Upper-arm half of a prosthetic elbow hinge, which winds finger cords as it bends. Datum: elbow axis z, outward from the body; upper arm along −x, y forward.

- Upper arm Ø84 with 4 mm foam; elbow from z −36 to 40.5 with 3 mm pads.
- Forearm ears: faces at z 59.25 and −46.25, Ø16 bushes 4.8 long, then Ø20, the outer to z 44.
- Two cord cams, z 50 to 59: bore Ø25.3, keyway 8.3 wide to radius 19.15 at −67°. The lower one has no flange beneath; its nose, radius 8, is centred 22 mm from the axis at the same angle.
- Stop shoulders at 123° bend: radius 19 to 32, along −x, reaching in to z 54 outside and out to −50 inside.
- Inner ear's lug, toward the hand: radius 12.9 to 19.1, 40° wide, reaching z −42.4. It slides in at 33° bend and stops the hinge 10° past straight.
- Cord tensioner: key 3.4 × 22 at x −84, 29° behind outward.
- Straps: 38 mm at x −90, over the biceps; two of 20 mm for a harness.
- Cords pull up to 650 N; 40 N m once on the stops.
- 350 a year.

The wearer's whole effort passes through this piece, so I print it solid in PLA. It stands as an arch, and the layers run along both arms.

The shell is 3.8 mm thick and open in front, so the arm goes in sideways and the strap closes it. The strap's slots have round ends and leave a 9 mm bar at the front edge.

The arms thicken into hubs of 6.5 mm outside and 7 mm inside. The outer hub carries the keyed cam post and serves as the lower cam's second flange. The inner hub has a blind groove for the lug, with a gate through which it slides in.

A dog of 13 × 11 mm on each arm meets its shoulder. Half of 40 N m at 25.5 mm is 784 N. On the outer dog this acts 6.5 mm above the root: 784 × 6.5 / 262 mm³ = 19 MPa in bending. A 3 mm root radius eases the corner.

The model, in CadQuery:

```python
"""Cuff."""

import math
from itertools import accumulate
import cadquery as cq

REST_FLEXION, ELBOW_RANGE = 33, 90  # the cords are set to come taut at the resting bend
PLAY, SLIP = 0.4, 0.15
CORD_D = 0.8
STRAP_SLOT = (22, 3)
BUSH_HOLE = 16.3
BUSH_L = 4.8
BUSH_FLANGE = (20, 1.8)
ARM_BORE, CUFF_PAD_T, CUFF_WALL, CUFF_L, CUFF_EDGE_Y = 84, 4, 3.8, 118, 11  # for an upper arm of 265 mm round
CUFF_R = ARM_BORE / 2 + CUFF_PAD_T + CUFF_WALL
ARM_L, ARM_RAMPS = 34, (50, 14)  # each arm's flat length, and its blends into the shell, inside and outside
CUFF_RIM = [(0, 20), (70, 20), (99, 4), (110, -18), (122, -33), (140, -46), (156, -59), (175, -67), (203, -67), (226, -58), (243, -38), (250, -14), (259, 4), (290, 20)]
HUB_R, HUB_INSIDES, HUB_T, ELBOW_PAD = 22, (43.5, -39), (6.5, 7), (22, 3)  # outer and inner hub; the pads' radius and thickness
HUB_NECK = (17, 16, 21, 197)  # radii, reach and angle with which the outer hub runs on into its arm, under the dog
END_PLAY = 0.25
DOG_FROM, DOG_SIZE, DOG_OVERLAPS = 19, (13, 11), (5, 3.5)  # from the axis; along and across the arm; depth on the outer and the inner shoulder
DOG_ROOT_R = 3
STOP_RADII, STOP_DEPTH, STOP_HALF, STOP_PAST, STOP_CLEAR = (12.5, 19.5), 4, 20, 10, 3  # the last three are angles
THUMB_CAM, FINGER_CAM = (17, 4.6), (22, 4.4)  # the nose's distance from the axis, and height
CAM_NOSE_R = 8
CAM_ANGLE = -67
CAM_POST_R, CAM_KEY = 12.5, (19, 8)  # the key's reach and width
CAM_RIM = 2.8
CAM_Z = HUB_INSIDES[0] + HUB_T[0]
HUB_TOP, HUB_BOTTOM = CAM_Z + FINGER_CAM[1] + THUMB_CAM[1], HUB_INSIDES[1] - HUB_T[1]
SKIN_EDGE = 1.5
CUFF_STRAP_X, CUFF_STRAP_W, CUFF_SLOT_W, CUFF_CORNER_R = -90, 38, 4, 8
BLOCK_AT = cq.Location((-84, 0, 0), (29, 0, 0))  # its back face, on the outer rear of the upper arm
BLOCK_BACK = 3.4
BLOCK_KEY = 22
HARNESS_SLOT_X = 7.5 - CUFF_L
HARNESS_ANGLES = (242, 118)


def polar(radius, angle):
    return radius * math.cos(math.radians(angle)), radius * math.sin(math.radians(angle))


def sector(inner, outer, start, end):
    """A piece of a ring, between two angles."""
    middle = (start + end) / 2
    return (
        cq.Workplane("XY")
        .moveTo(*polar(outer, start))
        .threePointArc(polar(outer, middle), polar(outer, end))
        .lineTo(*polar(inner, end))
        .threePointArc(polar(inner, middle), polar(inner, start))
        .close()
    )


def lobe(base, nose, reach, angle=CAM_ANGLE):
    """A circle round the origin, another at that reach and angle, and the tangents between them."""
    flank = math.degrees(math.acos((base - nose) / reach))
    x, y = polar(reach, angle)
    toe = [(x + dx, y + dy) for dx, dy in (polar(nose, angle - flank), polar(nose, angle + flank))]
    return (
        cq.Workplane("XY")
        .moveTo(*polar(base, angle + flank))
        .threePointArc(polar(base, angle + 180), polar(base, angle - flank))
        .lineTo(*toe[0])
        .threePointArc(polar(reach + nose, angle), toe[1])
        .close()
    )


def within_rings(rings):
    """The solid that ruled faces from each closed curve to the next enclose; the first and the last curve are flat."""
    sides = [cq.Face.makeRuledSurface(a, b) for a, b in zip(rings, rings[1:])]
    ends = [cq.Face.makeFromWires(cq.Wire.assembleEdges([ring])) for ring in (rings[0], rings[-1])]
    return cq.Solid.makeSolid(cq.Shell.makeShell(sides + ends)).fix()


def beyond_rim(rim, end):
    """All that lies between a rim and the plane x = end; the rim is cut square to the wall."""
    steps = [math.hypot((b[0] - a[0]) % 360, b[1] - a[1]) for a, b in zip(rim, rim[1:] + rim[:1])]

    def ring(radius, flat=None):
        points = [cq.Vector(flat or x, *polar(radius, angle)) for angle, x in rim]
        return cq.Edge.makeSpline(points, periodic=True, parameters=[0, *accumulate(steps)])

    return within_rings([ring(25, end), ring(25), ring(85), ring(85, end + math.copysign(10, end))])


# the wall thickens along both arms
room = cq.Workplane("YZ", origin=(1, 0, 0)).circle(CUFF_R - CUFF_WALL).extrude(-CUFF_L - 2)
for inside in HUB_INSIDES:
    outside = math.copysign(CUFF_R, inside)
    room = room.cut(
        cq.Workplane("XZ", origin=(0, CUFF_R, 0))
        .polyline([(1, inside), (1, outside), (-ARM_L - ARM_RAMPS[0], outside), (-ARM_L, inside)])
        .close()
        .extrude(2 * CUFF_R)
    )

# the inner hub covers the lug; the outer one is the finger cam's inner flange
inner_hub = (
    cq.Workplane("XY", origin=(0, 0, HUB_BOTTOM))
    .circle(HUB_R)
    .extrude(HUB_T[1])
    .faces(">Z")
    .edges()
    .fillet(SKIN_EDGE)
)
outer_hub = (
    lobe(HUB_R, CAM_NOSE_R + CAM_RIM, FINGER_CAM[0])
    .extrude(HUB_T[0])
    .union(lobe(*HUB_NECK).extrude(HUB_T[0]))
    .translate((0, 0, HUB_INSIDES[0]))
)
outer_hub = outer_hub.faces("<Z").edges().fillet(SKIN_EDGE)
outer_hub = outer_hub.faces(">Z").edges().fillet(CORD_D)

# rounded, since it faces the ribs
inner_dog_t = END_PLAY + DOG_OVERLAPS[1]
inner_dog = (
    cq.Workplane("XY", origin=(-DOG_FROM - DOG_SIZE[0], -DOG_SIZE[1], HUB_BOTTOM - inner_dog_t))
    .box(*DOG_SIZE, inner_dog_t, centered=False)
    .edges("not(>Y or >Z)")
    .fillet(SKIN_EDGE)
)

# The post that carries both cams; its key clocks them.
cam_key = (
    cq.Workplane("XY", origin=(0, 0, CAM_Z))
    .box(*CAM_KEY, HUB_TOP - CAM_Z, centered=(False, True, False))
    .edges("|Z")
    .fillet(1)
    .rotate((0, 0, 0), (0, 0, 1), CAM_ANGLE)
)
cam_post = (
    cq.Workplane("XY", origin=(0, 0, CAM_Z))
    .circle(CAM_POST_R)
    .extrude(HUB_TOP - CAM_Z)
    .union(cam_key)
    .faces(">Z")
    .edges()
    .chamfer(0.4)
)

# open in front of the upper arm, with an arm to each pivot
plan = (
    cq.Workplane("XY", origin=(0, 0, -CUFF_R - 1))
    .polyline([(1, CUFF_EDGE_Y), (-CUFF_L, CUFF_EDGE_Y), (-CUFF_L, -60), (1, -60)])
    .close()
    .extrude(2 * (CUFF_R + 1))
    .edges("|Z and <X")
    .fillet(CUFF_CORNER_R)
)
part = cq.Workplane("YZ").circle(CUFF_R).extrude(-CUFF_L).cut(room).intersect(plan)

# the inner arm is flat where it lies on its ear
part = part.cut(
    cq.Workplane("XZ", origin=(0, CUFF_R, 0))
    .polyline([(1, HUB_BOTTOM), (-ARM_L, HUB_BOTTOM), (-ARM_L - ARM_RAMPS[1], -CUFF_R - 2), (1, -CUFF_R - 2)])
    .close()
    .extrude(2 * CUFF_R)
)

# its front edge is rounded on the skin's side
part = (
    part.faces("|Y")
    .faces("<Z")
    .edges()
    .filter(lambda e: e.Length() > ARM_L / 2 and e.Center().z > HUB_INSIDES[1] - 4)
    .fillet(SKIN_EDGE)
)
part = part.cut(cq.Workplane(obj=beyond_rim(CUFF_RIM, CUFF_R)))
part = part.union(inner_hub).union(outer_hub)

# a flat seat for the outer pad
part = part.cut(cq.Workplane("XY", origin=(0, 0, HUB_INSIDES[0])).circle(ELBOW_PAD[0] + 3).extrude(-HUB_R))
part = part.union(cam_post)

# the outer dog, with a round root toward its shoulder and the post
part = part.union(
    cq.Workplane("XY", origin=(-DOG_FROM - DOG_SIZE[0], -DOG_SIZE[1], CAM_Z))
    .box(*DOG_SIZE, HUB_TOP - CAM_Z, centered=False)
)
part = part.edges(
    cq.selectors.NearestToPointSelector((-DOG_FROM, -DOG_SIZE[1] / 2, CAM_Z))
    + cq.selectors.NearestToPointSelector((-DOG_FROM - DOG_SIZE[0] / 2, 0, CAM_Z))
).fillet(DOG_ROOT_R)
part = part.union(inner_dog)
part = part.cut(
    cq.Workplane("XY", origin=(0, 0, HUB_BOTTOM - 10)).circle(BUSH_HOLE / 2).extrude(HUB_TOP - HUB_BOTTOM + 20)
)

# each bush's flange lies sunk, under the elbow's pad
for z, depth in ((HUB_TOP + 2 * END_PLAY - BUSH_L, -HUB_R), (HUB_BOTTOM - 2 * END_PLAY + BUSH_L, HUB_R)):
    part = part.cut(cq.Workplane("XY", origin=(0, 0, z)).circle(BUSH_FLANGE[0] / 2 + PLAY).extrude(depth))

# the lug's groove; it slides in through a gate at the resting bend
gate = (
    cq.Workplane("XY")
    .center(STOP_RADII[1], 0)
    .rect(STOP_RADII[1] - STOP_RADII[0], 2 * (polar(STOP_RADII[1], STOP_HALF)[1] + PLAY))
    .extrude(STOP_DEPTH)
    .rotate((0, 0, 0), (0, 0, 1), REST_FLEXION)
)
groove = (
    sector(*STOP_RADII, -STOP_PAST - STOP_HALF, REST_FLEXION + ELBOW_RANGE + STOP_HALF + STOP_CLEAR)
    .extrude(STOP_DEPTH)
    .union(gate)
    .translate((0, 0, HUB_BOTTOM))
)
part = part.cut(groove)

# slot for the tensioner's key
part = part.cut(
    cq.Workplane(cq.Plane(BLOCK_AT * cq.Location((-2 * SLIP, 0, CUFF_R))))
    .box(BLOCK_BACK + 2 * SLIP, BLOCK_KEY + 2 * SLIP, 12, centered=(False, True, True))
)

# round ends, since the strap pulls these slots across the layers
part = part.cut(
    cq.Workplane("XY", origin=(CUFF_STRAP_X, 0, -CUFF_R - 1))
    .slot2D(CUFF_STRAP_W + CUFF_SLOT_W, CUFF_SLOT_W)
    .extrude(2 * (CUFF_R + 1))
)
harness_slot = (
    cq.Workplane("XY", origin=(HARNESS_SLOT_X, 0, CUFF_R - 6))
    .box(STRAP_SLOT[1], STRAP_SLOT[0], 8, centered=(True, True, False))
    .edges("|Z")
    .fillet(0.8)
)
for angle in HARNESS_ANGLES:
    part = part.cut(harness_slot.rotate((0, 0, 0), (1, 0, 0), angle - 90))

result = part
```
